This ring anchors the fixed end of an edge-welded bellows that seals the stem of a vacuum valve. Heights are from the bonnet's top face, on the stem's axis.

- Below: the bonnet has a 76 mm hole and, around it, an O-ring groove from 86.5 to 95.6 mm in diameter. The ring must cover it, metal to metal.
- Above: the cylinder housing clamps the ring in a counterbore 112 mm across and 8 mm deep. Beyond that the housing's bore is 104 mm.
- Bellows: 96 mm outside, 66 mm inside, of 0.15 mm diaphragms. The first one is joined at its outer edge, 10 mm up.
- Inside: a 40 mm fork and a leaning link pass through, and need 60 mm clear.

Vacuum is inside and room air outside; bakes reach 150 °C. Fifty a year are wanted.

The difficult joint is between a solid ring and a 0.15 mm diaphragm. A thick edge would draw the heat away and the thin sheet would burn first. So the ring has a 96 mm collar, 2 mm high, undercut to 93 mm over its lower 1.5 mm. That leaves a lip 0.5 mm thick, which melts together with the diaphragm's edge.

304L suits the weld and the vacuum. The part is all round, so it is turned from bar.

The base is 8 mm thick to fill the counterbore, and 111.9 mm across to drop in and centre. The housing bears on its rim outside 104 mm, and the flat underside covers the O-ring groove. The 66 mm bore matches the bellows and leaves the moving fork and link more than the 60 mm they need.

CAD program (FreeCAD, mm):

```python
"""Bellows flange."""

import FreeCAD as App
import Part
from FreeCAD import Vector

BASE_D = 112
BASE_H = 8
LIP_H = 2
LIP_RELIEF = 1.5
LIP_ROOT = 93
BELLOWS_D = 96
BELLOWS_BORE = 66
LID_PLAY = 0.1


def disc(diameter, z, height):
    return Part.makeCylinder(diameter / 2, height, Vector(0, 0, z))


base = disc(BASE_D - LID_PLAY, 0, BASE_H)
root = disc(LIP_ROOT, BASE_H, LIP_RELIEF)  # leaves a thin lip for the first diaphragm
lip = disc(BELLOWS_D, BASE_H + LIP_RELIEF, LIP_H - LIP_RELIEF)
bore = disc(BELLOWS_BORE, 0, BASE_H + LIP_H)

result = base.multiFuse([root, lip]).cut(bore).removeSplitter()
Part.show(result)
```
